- Permanently joins the cup of a caster's swivel to its base plate. The fork turns around the cup, not on this part.
- Datum: the cup's floor, on the swivel axis.
- Stack: two steel sheets of 0.8 mm, each with a 4.6 mm hole.
- Above: the cup's floor is flat to a radius of 4.3 mm, and its rim stands 2.9 mm above the floor. The roller passes above the rim.
- Below: 2.6 mm from the lower sheet to the caster's mounting plane.
- Pull: about 2.4 N on the cup's rim, 8.5 mm from the axis, when 8.8 N on the offset roller tips the fork against the cup; knocks are several times higher.
- Indoor use.
- One per car, 30,000 a year.

Both sheets must stay tight for life and nobody needs to open them, so a solid rivet does the job. Soft C10C wire is headed cold and still upsets well when the rivet is set.

The pull is small, even with its lever. It pries the cup about the far edge of its flat floor, 4.3 mm from the axis, so the shank carries 2.4 × (8.5 + 4.3) / 4.3 = 7.1 N; on 4.5 mm that is 0.45 MPa. The neighbours set the shape. The head is 8.6 mm across, which just covers the cup's flat floor and spreads the clamping as far as it can. It is 2 mm high with a slight crown, and stays below the cup's rim and away from the roller.

The grip is 1.6 mm, the two sheets. The tail is upset to 7 × 1.2 mm, which uses about 2.8 mm of shank. It overlaps the hole by 1.2 mm all round and leaves 1.4 mm to the mounting plane. Zinc plating suits indoor air.

CAD program (CadQuery, mm):

```python
"""Swivel rivet."""

import math

import cadquery as cq

STEEL = 0.8
RIVET_D, RIVET_HEAD, RIVET_TAIL = 4.5, (8.6, 2, 0.3, 0.6), (7, 1.2)  # a head: diameter, height, crown, edge radius


def rivet_blank(diameter, length, head):
    head_d, height, crown, edge = head
    rim = head_d / 2
    crown_r = (rim**2 + crown**2) / (2 * crown)
    crown_z = height - crown_r  # centre of the crown's sphere
    edge_x = rim - edge
    edge_rise = math.sqrt((crown_r - edge) ** 2 - edge_x**2)
    k = crown_r / (crown_r - edge)
    return (
        cq.Workplane("XZ")
        .moveTo(0, -length)
        .lineTo(diameter / 2, -length)
        .lineTo(diameter / 2, 0)
        .lineTo(rim, 0)
        .lineTo(rim, crown_z + edge_rise)
        .tangentArcPoint((edge_x * k, crown_z + edge_rise * k), relative=False)
        .tangentArcPoint((0, height), relative=False)
        .close()
        .revolve(360, (0, 0, 0), (0, 1, 0))
    )


def rivet(diameter, grip, head, tail):
    """A rivet as set: the head above z = 0, the upset tail below the grip."""
    blank = rivet_blank(diameter, grip, head)
    upset = (
        cq.Workplane("XY", origin=(0, 0, -grip - tail[1]))
        .circle(tail[0] / 2)
        .extrude(tail[1])
        .faces("<Z")
        .edges()
        .fillet(tail[1] / 2)
    )
    return blank.union(upset)


SWIVEL_RIVET = (RIVET_D, 2 * STEEL, RIVET_HEAD, RIVET_TAIL)

result = rivet(*SWIVEL_RIVET)
```
